The camera of a flying carrier rolls on a drive held by this crossbar, which joins two side plates behind the camera. Zero is the roll axis at the bar's front face.

The side plates' inner faces are 310 mm apart. Each has a recess 12 mm wide and 1.5 mm deep for the bar's end, with a shoulder only in front, is 60 mm high there, and takes three M4 screws 20 mm apart.

The drive comes from behind. Its 70 mm ring seats 6.5 mm behind the front face on eight M3 screws on a 64 mm circle, and its 50 mm output passes forward. Two 8 mm stop pins stand forward, 52 mm out and 14 mm below the axis.

On the back, 92 mm to each side, sits a circuit board to be cooled (M3 at ±34, ±21) under a cover (M3 at ±49.5, ±10).

In a jolt the camera twists the bar with 24 N m. Keep it light. Ten a year.

Everything here hangs on flat, square faces, so the bar is milled from 12 mm 6061 plate. It is 313 mm long and fills both recesses, whose front shoulders then carry the twist together with the end screws.

The middle is 82 mm high, enough to leave 4 mm round a 74 mm opening for the drive. From there it tapers to the side plates' 60 mm. Inside the opening a 70.05 mm pilot, 2 mm deep, centres the ring on a 6.5 mm floor, and a 52 mm hole lets the output through.

Pockets of 56 x 48 x 9 mm in the front face take out 0.13 kg. They leave a 3 mm floor behind each board, which carries its heat to the thicker metal round it. The board screws lie outside the pockets, where there is depth for 8 mm of thread. The stop pins sit in holes 8.5 mm deep.

CAD program (FreeCAD, mm):

```python
"""Back bar. Front face at z = 0, the roll drive's seat above; along x, with y pointing down."""

import FreeCAD as App
import Part
from FreeCAD import Vector
from math import atan2, cos, radians, sin, tan

roll_travel = 30
stop_pin, stop_len, stop_out, buffer_r = 8, 16, 7.5, 6  # each end stop is a dowel in a polyurethane sleeve
roll_stop_drop = 14
PITCH = {2: 0.4, 3: 0.5, 4: 0.7, 5: 0.8, 6: 1.0, 8: 1.25, 12: 1.75}
lead_in = 0.5
slip = 0.05  # what a pilot lacks to its bore
bond = 0.02
gear_d = 70
gear_pcd = 64
out_hole = 52
gear_floor = 6.5
mount_pocket = 74
servo_holes = [(x * 34, y * 21) for x in (1, -1) for y in (1, -1)]
cheek_y = 155
cheek_r = 41
cheek_tail = 30
rebate = 1.5
back_t = 12
back_screws = (-20, 0, 20)
back_board_y, back_pocket = 92, (56, 48, 9)
shroud_screws = [(x * 49.5, y * 10) for x in (1, -1) for y in (1, -1)]
roll_plate_w = 64
UP = Vector(0, 0, 1)
DOWN = Vector(0, 0, -1)


def circle_of(pcd, count, z, start=0):
    return [Vector(pcd / 2 * cos(radians(start + k * 360 / count)), pcd / 2 * sin(radians(start + k * 360 / count)), z) for k in range(count)]


def outline(half_l, half_w, tail, corner_x, r):
    """A bar that tapers to its ends; r rounds the corners where the taper starts."""
    turn = atan2(half_w - tail, half_l - corner_x)
    t = r * tan(turn / 2)

    def corner(sx, sy):
        """Points on the rounding, from the middle of the bar outwards."""
        return [
            Vector(sx * (corner_x - t), sy * half_w, 0),
            Vector(sx * (corner_x - t + r * sin(turn / 2)), sy * (half_w - r + r * cos(turn / 2)), 0),
            Vector(sx * (corner_x + t * cos(turn)), sy * (half_w - t * sin(turn)), 0),
        ]

    def line(a, b):
        return Part.LineSegment(a, b).toShape()

    a, b, c, d = corner(1, -1), corner(1, 1), corner(-1, 1), corner(-1, -1)
    ends = [Vector(x * half_l, y * tail, 0) for x, y in ((1, -1), (1, 1), (-1, 1), (-1, -1))]
    return Part.Wire([
        Part.Arc(*a).toShape(),
        line(a[2], ends[0]),
        line(ends[0], ends[1]),
        line(ends[1], b[2]),
        Part.Arc(*b[::-1]).toShape(),
        line(b[0], c[0]),
        Part.Arc(*c).toShape(),
        line(c[2], ends[2]),
        line(ends[2], ends[3]),
        line(ends[3], d[2]),
        Part.Arc(*d[::-1]).toShape(),
        line(d[0], a[0]),
    ])


def pocket(centre, length, width, depth, r):
    """A pocket that goes up from centre, with round inside corners."""
    box = Part.makeBox(length, width, depth, centre - Vector(length / 2, width / 2, 0))
    upright = [e for e in box.Edges if abs(e.CenterOfMass.z - centre.z - depth / 2) < 0.01]
    return [box.makeFillet(r, upright)]


def bore(spots, way_in, d, depth, mouth=0):
    """Round holes; mouth chamfers them."""
    holes = [Part.makeCylinder(d / 2, depth, p, way_in) for p in spots]
    if mouth:
        holes += [Part.makeCone(d / 2 + mouth, d / 2, mouth, p, way_in) for p in spots]
    return holes


def tap(spots, way_in, m, depth):
    """Blind threads, drilled three pitches deeper."""
    return bore(spots, way_in, m, depth) + bore(spots, way_in, m - PITCH[m], depth + 3 * PITCH[m])


def stop_hole(spots, way_in, depth=stop_len - stop_out):
    return bore(spots, way_in, stop_pin + bond, depth, lead_in)


def drive_seat(z):
    """Pilot, passage and threads for a drive whose fixed ring lies on a floor from z - gear_floor to z."""
    return (
        bore([Vector(0, 0, z + 2)], DOWN, gear_d + slip, 2)
        + bore([Vector(0, 0, z)], DOWN, out_hole, gear_floor + 1)
        + bore(circle_of(gear_pcd, 8, z, 22.5), DOWN, 3, gear_floor + 1)
    )


roll_stop_y = (roll_plate_w / 2 + buffer_r + roll_stop_drop * sin(radians(roll_travel))) / cos(radians(roll_travel))  # the plate that carries the camera, 64 wide, meets the sleeves at 30 degrees of roll

reach = cheek_y + rebate
part = Part.Face(outline(reach, cheek_r, cheek_tail, 20, 100)).extrude(Vector(0, 0, back_t))

cuts = bore([Vector(0, 0, back_t)], DOWN, mount_pocket, back_t - gear_floor - 2)
cuts += drive_seat(gear_floor)
for way in (1, -1):
    cuts += pocket(Vector(way * back_board_y, 0, 0), *back_pocket, 6.5)
    cuts += stop_hole([Vector(way * roll_stop_y, roll_stop_drop, 0)], UP)
    cuts += tap([Vector(way * back_board_y + x, y, back_t) for x, y in servo_holes + shroud_screws], DOWN, 3, 8)
    cuts += tap([Vector(way * reach, y, back_t / 2) for y in back_screws], Vector(-way, 0, 0), 4, 11)

for tool in cuts:
    part = part.cut(tool)

result = part.removeSplitter()
Part.show(result)
```
